A drone stands on two skids, each on two legs. Design the leg for the front left corner; the other three corners are mirror images.

Datum: floor of the upper socket, x forward, y outward, z up. That socket is bored 18.2 mm and is 26 mm deep. Its axis points outward, 22° below level, and is turned 4° toward the rear. The skid runs along x and crosses the leg's line at (23, 221, −307). There a fitting, bored 18.2 mm and 19 mm deep, takes the leg; its floor is 13 mm from the skid's axis, and it will be made to your leg's lean.

A hard landing pushes up with 650 N at the skid. The leg should spring and not stay bent. Keep the space inside free for the load, so go outward before you go down. 240 a year, in wet forest.

From the mouth of the upper socket to the skid is 198 mm sideways, so a hard landing bends the leg with 650 × 0.198 = 129 N m. The sockets fix 18 mm outside. With a 2 mm wall the section modulus is 363 mm³ and the stress 355 MPa. 6061-T6 yields at about 275, so I take 7075-T6, at about 470. It corrodes more readily in the wet, so the leg is anodised after bending.

That alloy doesn't like tight bends. I use one wide bend of R275, which strains the outer fibre by 9 / 275 = 3.3%. The leg starts with 38 mm straight, 26 of it in the socket, turns through 59° and ends with 73 mm straight, almost upright. So it runs out over the load first and comes down beside it.

The whole leg lies in one plane. Turned over, it is its own mirror image, and the same piece fits all four corners.

The part in build123d (millimetres):

```python
"""Leg. The origin is on the upper socket's floor, but x runs out along that socket's axis, and the leg bends toward z, which points down and a little inward."""

import math
from build123d import *

pillar_x = 85
plate_top, plate_thick = 336, 2
plate_under = plate_top - plate_thick
leg_d = 18
leg_wall = 2
leg_y = 104
leg_drop = 12
leg_bend_radius = 275
leg_first, leg_slope, leg_toe_in, leg_foot_x = 38, 22, 4, 108
skid_y = 325
sleeve_d = 30
tee_floor = 13


def polar(radius, angle):
    return radius * math.cos(math.radians(angle)), radius * math.sin(math.radians(angle))


leg_top = Vector(pillar_x, leg_y, plate_under - leg_drop)
leg_foot = Vector(leg_foot_x, skid_y, sleeve_d / 2)
leg_heading = Vector(*polar(polar(1, leg_slope)[0], 90 + leg_toe_in), -polar(1, leg_slope)[1])
leg_ahead = (leg_foot - leg_top).dot(leg_heading)
leg_aside = leg_foot - leg_top - leg_heading * leg_ahead
leg_tangent = math.sqrt((leg_ahead - leg_first) ** 2 + (leg_bend_radius - leg_aside.length) ** 2 - leg_bend_radius ** 2)
leg_bend = math.degrees(math.atan2(leg_ahead - leg_first, leg_bend_radius - leg_aside.length) - math.atan2(leg_tangent, leg_bend_radius))
d = leg_d
thick = leg_wall
first = leg_first
radius = leg_bend_radius
angle = leg_bend
last = leg_tangent - tee_floor

with BuildPart() as tube:
    with BuildLine(Plane.XZ):
        straight = Line((0, 0), (first, 0))
        bend = JernArc(straight @ 1, straight % 1, radius, angle)
        PolarLine(bend @ 1, last, angle)
    with BuildSketch(Plane.YZ):
        Circle(d / 2)
        Circle(d / 2 - thick, mode=Mode.SUBTRACT)
    sweep()

result = tube.part
```
